The closing spring of a circuit breaker is stretched by a crank on the end of the camshaft. This part is the crank pin between them. Distances are from the crank's outer face.
- Crank: 15 mm thick, with a seat 16 mm in diameter and 3 mm deep, and an M10 thread through the seat's centre.
- The spring hooks onto a bronze spool with a 16 mm bore, 14 mm wide, its middle 32 mm from the crank. The spool turns on the pin as the crank goes round, and must stay in place endways.
- The spring pulls with up to 2,100 N, square to the pin, from a direction that goes right round it.
- The joint with the crank may not open or work loose in 10,000 operations.
- 1,500 a year, fitted with hand tools.

The spring pulls 32 mm out from the crank, so the joint sees 2,100 N x 32 mm = 67 N m, from a direction that goes round with every turn. A pin merely pressed 3 mm deep would work loose. This one is hollow, and an M10 screw through its 10.5 mm bore clamps it to the crank with about 35 kN.

- A 24 mm collar bears on the crank. The clamping pressure is 35,000 / 251 mm² = 139 MPa, and the bending takes off at most 62, so the joint stays shut. The 15.95 mm spigot, 2.7 mm long, only centres the pin.
- The collar ends at 24.8 mm. From there a 15.95 mm journal, 14.4 mm long, carries the spool with 0.2 mm of play at each side. The screw's washer closes the end.
- The screw also squeezes the journal. At the undercut beside the collar that is 35,000 / 89 mm² = 390 MPa, more than mild steel bears. The pin is therefore turned from 42CrMo4, and spigot and journal are ground.

The part in FreeCAD (millimetres):

```python
"""Spring pin. A screw through it draws its collar onto the crank with 35 kN: 139 MPa, of which the spring's moment takes off 62. The spigot only centres it."""

import FreeCAD as App
import Part
from FreeCAD import Vector

RUNNING = 0.05
END_PLAY = 0.3
SIDE_PLAY = 0.2
RELIEF_R = 0.5
M3 = 3
M5 = 5
M8 = 8
M10 = 10
M12 = 12
M18 = 18
CLOSE_FIT = {M3: 3.2, M5: 5.3, M8: 8.4, M10: 10.5, M12: 13, M18: 19}  # ISO 273, fine
MOUNT_X = 260
CRANK_X = -228
SPRING_PIN_D = 16
SPRING_PIN_COLLAR = 24
SPRING_PIN_SEAT = 3
SPOOL_W = 14
CLOSING_SPRING_X = -MOUNT_X
SPRING_PIN_L = CRANK_X - CLOSING_SPRING_X + SPOOL_W / 2 + SIDE_PLAY


def section(points):
    """Straight lines through the points (r, z) of a half section."""
    return Part.makePolygon([Vector(r, 0, z) for r, z in points])


def grinding_relief(d, shoulder, way=1):
    r = d / 2
    return Part.Arc(
        Vector(r, 0, shoulder),
        Vector(r - RELIEF_R, 0, shoulder + way * RELIEF_R),
        Vector(r, 0, shoulder + way * 2 * RELIEF_R),
    ).toShape()


shoulder = SPRING_PIN_L - SPOOL_W - 2 * SIDE_PLAY
d = SPRING_PIN_D - RUNNING
r = d / 2
bore = CLOSE_FIT[M10] / 2
collar = SPRING_PIN_COLLAR / 2
edge = 0.3
z0 = END_PLAY - SPRING_PIN_SEAT
z1 = SPRING_PIN_L

shaft = section([
    (r, -2 * RELIEF_R),
    (r, z0 + edge),
    (r - edge, z0),
    (bore, z0),
    (bore, z1),
    (r - edge, z1),
    (r, z1 - edge),
    (r, shoulder + 2 * RELIEF_R),
])
boss = section([(r, shoulder), (collar, shoulder), (collar, 0), (r, 0)])
profile = Part.Wire([shaft, grinding_relief(d, shoulder), boss, grinding_relief(d, 0, -1)])

result = Part.Face(profile).revolve(Vector(0, 0, 0), Vector(0, 0, 1), 360)
Part.show(result)
```
